Beside the pallet on a crane's lifting carriage lies the fork's gearmotor. It needs a cover against falling cardboard and splinters.

Datum: the top centreline of a 45 mm square bar that carries the cover and runs across the aisle. "In" means toward the pallet.
- Fixing: M8 screws in the bar, 400 mm to each side of its middle.
- Motor: from 95 to 255 mm in, top 223 mm down. Its terminal box lies from 135 to 215 mm in, top 170 mm down.
- Across the aisle the drive runs from 75 mm on one side of the middle to 500 mm on the other.
- A bearing plate of the fork's shaft stands 288 to 300 mm in and reaches 80 mm to each side of the middle, top 249 mm down.
- Pallet: edge 315 mm in, underside 160 mm down. Keep 40 mm from it.
- One 10 mm cable passes up, 85 mm in and 330 mm to the motor's side.
- Bar's free length 1,185 mm. 20 a year.

The cover has to pass over the terminal box and yet duck under the pallet's edge, so its profile slopes. From the bar it runs level for 205 mm, drops 235 mm over the next 80 mm, and ends in a level lip 60 mm wide. The slope passes 50 mm from the pallet's lower edge, and the lip lies 73 mm below the pallet.

It is 2 mm galvanised sheet, laser-cut with two folds. Zinc saves painting, and 20 a year wouldn't repay a forming tool.

Only the bar holds it, so it hangs out by 322 mm. With the whole width clamped, its 9 kg and a 100 N hand on the lip give about 47,000/693 = 68 MPa at the bar. The lip keeps the free edge straight.

Two screws alone wouldn't clamp it so. About 59 mm of its width would work at each: 47,000/79 = 595 MPa, over twice what soft galvanised sheet bears before it stays bent. So it has three more M8 screws, at the middle and 200 mm to each side of it, and a zinc-plated 40 x 5 mm steel flat, 1,040 mm long, on the sheet under all five heads. The bar's designer is asked for the three further M8 holes.

Even so clamped, the lip sinks about 12 mm under that load. A drop of 245 mm would put it only 4 mm above the shaft's bearing plate; 235 mm leaves 14 mm there.

At 1,040 mm it covers the drive with 20 mm to spare and fits between the bar's ends. Five 9 mm holes, in sheet and flat alike, take the screws; a 25 mm hole takes a grommet for the cable.

The model, in CadQuery, is of the sheet alone, without the steel flat:

```python
"""Motor cover, drawn where it sits on the crane: the brief's datum is at x = 2285, y = 0, z = 7030. In is -X, the motor's side is +Y, and up is +Z."""

import math

import cadquery as cq

CLEAR = {3: 3.2, 4: 4.5, 6: 6.6, 8: 9, 10: 11, 12: 13.5, 14: 16, 16: 17.5, 20: 22, 24: 26}  # clearance holes, to ISO 273 but for M14
FRAME_X = 2285
FRAME_TOP = 9220
MOTOR_COVER_Z, MOTOR_COVER_HALF, BAR_SCREWS = 7030, 520, (-400, -200, 0, 200, 400)  # a steel flat, 40 x 5 x 1040, lies on the sheet under their heads
BOX_X = 2100
GROMMET_HOLE = 25
BOX_GLANDS = [(-330, 100), (260, 300), (-400, 300), (400, 300), (330, 300)]
COVER_PORT = (BOX_X + BOX_GLANDS[0][1], -BOX_GLANDS[0][0])


def folded(line, thickness, radius, length, y0):
    """Z-bent sheet, level at both ends: its lower face follows the line, and each bend has that inside radius."""
    start, low, high, end = line
    shift = thickness * math.tan(math.atan2(high[1] - low[1], high[0] - low[0]) / 2)
    upper = [
        (start[0], start[1] + thickness),
        (low[0] - shift, low[1] + thickness),
        (high[0] - shift, high[1] + thickness),
        (end[0], end[1] + thickness),
    ]

    def bends(*points):
        first, second = (cq.selectors.NearestToPointSelector((x, y0 - length / 2, z)) for x, z in points)
        return first + second

    return (
        cq.Workplane("XZ", origin=(0, y0, 0))
        .polyline(line + upper[::-1])
        .close()
        .extrude(length)
        .edges(bends(upper[1], high))
        .fillet(radius)
        .edges(bends(low, upper[2]))
        .fillet(radius + thickness)
    )


def holes(d, spots):
    return cq.Workplane("XY").pushPoints(spots).circle(d / 2).extrude(FRAME_TOP)


result = (
    folded(
        [(1940, 6795), (2000, 6795), (2080, MOTOR_COVER_Z), (FRAME_X + 20, MOTOR_COVER_Z)],
        2, 2, 2 * MOTOR_COVER_HALF, MOTOR_COVER_HALF,
    )
    .cut(holes(CLEAR[8], [(FRAME_X, y) for y in BAR_SCREWS]))
    .cut(holes(GROMMET_HOLE, [COVER_PORT]))
)
```
